Cables leave a controller box through notches in its end wall, and dust gets in beside them. Close the notches from outside. The cables arrive with plugs already fitted, so they have to be laid in from above, never threaded.

Datum: the box's underside, and the middle of its 130 mm end wall. The wall's rim is 48 mm up. Four cables pass 18.6 mm up: one of 6 mm at -25, and three of 4 mm at -4, 13 and 27. Each notch is 0.4 mm wider than its cable and open to the rim. Mounting feet lie below 4 mm height.

The only load is a slight tug from the cables. The box's other end is the mirror image of this one, so we need twenty a year.

Foam can open for a cable and close again behind it, so the comb is a 9 mm thick piece cut from foam sheet and stuck to the wall. Turned over, it fits the other end, so half of the combs get their adhesive on the opposite face.

Each cable has a round hole of its own diameter at 18.6 mm height. A slit runs from the hole up to the rim, and the finished cable is pressed down through it. Foam springs back only to the shape it was cut to, so a slot 0.5 mm wide would stay 0.5 mm open over each notch and let dust in. The slit is therefore a single stroke of a knife, which takes out no foam; it shuts above the cable and covers the open notch. The program draws it 0.01 mm wide, only so that it shows.

The piece runs from -38 to 37 mm along the wall, which leaves 10 mm of foam beyond the thick cable and 8 mm beyond the last thin one. It reaches from 6 mm, clear of the feet, up to the rim at 48 mm.

CAD program (build123d, mm):

```python
"""End comb, drawn lying flat: x runs along the wall from its middle, y up from the box's underside, and z = 0 is the middle of the foam's thickness."""

from build123d import *

FOAM_T = 9
BOX_H = 48
BOARD_L, BOARD_W, BOARD_T, BOARD_LIFT = 150, 90, 1.6, 13
PORT_Z = BOARD_LIFT + BOARD_T + 4
PORTS = {  # sockets of the controller board: the edge that they face, place along it, cable
    "left motor": ((1, 0), -25, 6), "left encoder": ((1, 0), -4, 4), "hopper switch": ((1, 0), 13, 4), "cover switch": ((1, 0), 27, 4),
    "right motor": ((-1, 0), -25, 6), "right encoder": ((-1, 0), -4, 4), "wall sensor": ((-1, 0), 13, 4), "rear sensor": ((-1, 0), 27, 4),
    "motor supply": ((0, -1), 0, 7), "logic supply": ((0, 1), 59, 4), "contactor coil": ((0, 1), -56, 3), "relay coil": ((0, 1), -44, 3),
    "stop button": ((0, 1), -32, 3), "start button": ((0, 1), -20, 3), "tablet": ((0, 1), -2, 4), "home switch": ((0, 1), 16, 3),
    "stepper": ((0, 1), 31, 4), "edge relay": ((0, 1), 46, 4)}
USB_D, USB_LIFT = 11, 3  # the plug's body, and its height over the other cables
COMB_Z, COMB_RIM, COMB_SLIT = 6, 10, 0.01  # finished leads are laid into notches from above, and through slit foam that closes round them; the slit is one knife cut, drawn this wide only to show
Z = Vector(0, 0, 1)


def outline(points, radius=0):
    """A sketch through the corners, rounded by radius."""
    area = sum(a[0] * b[1] - a[1] * b[0] for a, b in zip(points, [*points[1:], points[0]]))
    with BuildSketch() as sketch:
        Polygon(*(points if area > 0 else points[::-1]), align=None)
        if radius:
            fillet(sketch.vertices(), radius)
    return sketch.sketch


def window(u, v, radius=0):
    """A rectangular sketch between two u and two v."""
    return outline([(u[0], v[0]), (u[1], v[0]), (u[1], v[1]), (u[0], v[1])], radius)


def upward(section, z0, z1, mode=Mode.ADD):
    """Extrudes a section in x and y from z0 to z1."""
    extrude(Plane.XY.offset(z0) * section, amount=z1 - z0, dir=Z, mode=mode)


def port(name, out=0):
    """A point of the box on the axis of a socket, out from the board's edge."""
    (nx, ny), place, _ = PORTS[name]
    return Vector(nx * (BOARD_L / 2 + out) if nx else place, ny * (BOARD_W / 2 + out) if ny else place, PORT_Z + USB_LIFT * (name == "tablet"))


def entries(facing):
    """The cables that pass a wall of the box: place along it, height, diameter."""
    return [(place, port(name).Z, USB_D if name == "tablet" else size) for name, (edge, place, size) in PORTS.items() if edge == facing]


WALLS = [(1, 0), (-1, 0), (0, 1), (0, -1)]  # left, right, rear, front


def keyhole(place, z, diameter, slit):
    """A hole for a cable, open to the rim."""
    with BuildSketch() as hole:
        with Locations((place, z)):
            Circle(diameter / 2)
            Rectangle(slit, BOX_H, align=(Align.CENTER, Align.MIN))
    return hole.sketch


facing = WALLS[0]

places = [place for place, _, _ in entries(facing)]
with BuildPart() as foam:
    upward(window((min(places) - COMB_RIM - 3, max(places) + COMB_RIM), (COMB_Z, BOX_H)), -FOAM_T / 2, FOAM_T / 2)
    for entry in entries(facing):
        upward(keyhole(*entry, COMB_SLIT), -FOAM_T / 2, FOAM_T / 2, Mode.SUBTRACT)

result = foam.part
```
